The nose of a small cleaning robot rests on a swivelling roller, and this fork holds the roller and must swing round behind by itself under a load of only 2.4 N. Heights count from the floor: the chassis has a well 33.4 mm wide at the belly (9 mm) and about 32.7 mm at its roof (28 mm), which rests on the fork; a 4 mm steel stem, fixed in the fork, turns in the chassis above, and its head, 1.2 mm high, lies under the fork. The roller is 20 mm in diameter and 10 mm wide, on a 4 mm axle with 15.2 mm between head and clip. Sills of 7 mm must lift the nose instead of stopping it, a foot may load the caster with 300 N, and hair and grit are always about; 100,000 a year.

Self-steering needs trail and low friction. The axle lies 6 mm behind the stem: if the roller grips sideways with half its load, it turns the fork with 1.2 × 6 = 7 N mm. The fork meets the roof only on a 6.4 mm collar, whose friction is about 2.4 × 0.3 × 2.7 = 2 N mm, which leaves the rest for the stem's drag.

The material is acetal, because it slides on the roof and over sills. It is moulded from above and below, with two side pins for the axle's holes.

A 20 mm roller alone would meet a 7 mm sill steeply. So the cheeks run forward as skids: they rise from 2.5 mm above the floor to 9.5 mm at the nose, and lift the robot before the roller touches.

The cheeks are 2.3 mm thick at the axle; 300 N bears on them with 150 / (4 × 2.3) = 16 MPa. A 31.4 mm disc joins them and largely closes the well against hair. The stem is pressed into a 3.96 mm bore, 6 mm long.

CAD program (CadQuery, mm):

```python
"""Caster fork."""

import cadquery as cq

DRAFT = 1
RIB_DRAFT = 0.6
PLAY = 0.25
BELLY_Z = 9
GAP = 0.5
CASTER_TRAIL = 6
CASTER_WELL_D = 33.4
CASTER_ROOF_Z = 28
ROLLER_D = 20
ROLLER_W = 10
FORK_W = 15
FORK_Z = 24.5
STEM_Z = 22
STEM_D = 4
FORK_D, SKID_NOSE, SKID_HEEL, SKID_Z = CASTER_WELL_D - 2, -13.4, -3, 2.5  # the fork's cheeks are skids that lift the nose onto a step
THRUST_D = 6.4  # the fork's collar, on which the chassis rests


def pad(diameter, z0, z1, draft=DRAFT):
    """A disc extruded from level z0 to z1; it narrows by the draft on the way."""
    plane = "XY" if z1 > z0 else "YX"
    return cq.Workplane(plane, origin=(0, 0, z0)).circle(diameter / 2).extrude(abs(z1 - z0), taper=draft)


def hole(diameter, z0, z1, lead=0.3):
    """A cored hole from z0 up to z1, with a lead-in at z0."""
    r = diameter / 2
    return (
        cq.Workplane("XZ")
        .polyline([(0, z0), (r + lead, z0), (r, z0 + lead), (r, z1), (0, z1)])
        .close()
        .revolve(360, (0, 0), (0, 1))
    )


axle_z, inside = ROLLER_D / 2, ROLLER_W / 2 + PLAY
x0, x1 = inside - 0.15, FORK_W / 2 + 0.17

cheek = (
    cq.Workplane("YZ", origin=(-12, 0, 0))
    .polyline([
        (SKID_NOSE - 0.3, FORK_Z), (SKID_NOSE, BELLY_Z + GAP), (SKID_HEEL, SKID_Z), (CASTER_TRAIL + 1, SKID_Z),
        (CASTER_TRAIL + 5, axle_z), (CASTER_TRAIL + 5.3, FORK_Z),
    ])
    .close()
    .extrude(24)
    .edges("|X").edges(cq.selectors.NearestToPointSelector((0, SKID_NOSE, BELLY_Z + GAP)))
    .fillet(1.5)
    .edges("|X")
    .edges(cq.selectors.BoxSelector((-13, SKID_HEEL - 1, SKID_Z - 1), (13, CASTER_TRAIL + 6, axle_z + 1)))
    .fillet(3)
)

axle = cq.Workplane("YZ", origin=(-12, 0, 0)).moveTo(CASTER_TRAIL, axle_z).circle((STEM_D + 0.15) / 2).extrude(24)

fork = (
    cq.Workplane("YX", origin=(0, 0, FORK_Z))
    .pushPoints([(0, -(x0 + x1) / 2), (0, (x0 + x1) / 2)])
    .rect(40, x1 - x0)
    .extrude(FORK_Z - SKID_Z, taper=RIB_DRAFT)
    .intersect(cheek)
    .union(pad(FORK_D, FORK_Z, FORK_Z + 2.4))
    .union(pad(THRUST_D, FORK_Z + 2.4, CASTER_ROOF_Z))
    .union(pad(STEM_D + 3.8, FORK_Z, STEM_Z))
    .cut(hole(STEM_D - 0.04, STEM_Z, CASTER_ROOF_Z))
    .cut(axle)
)

result = fork
```
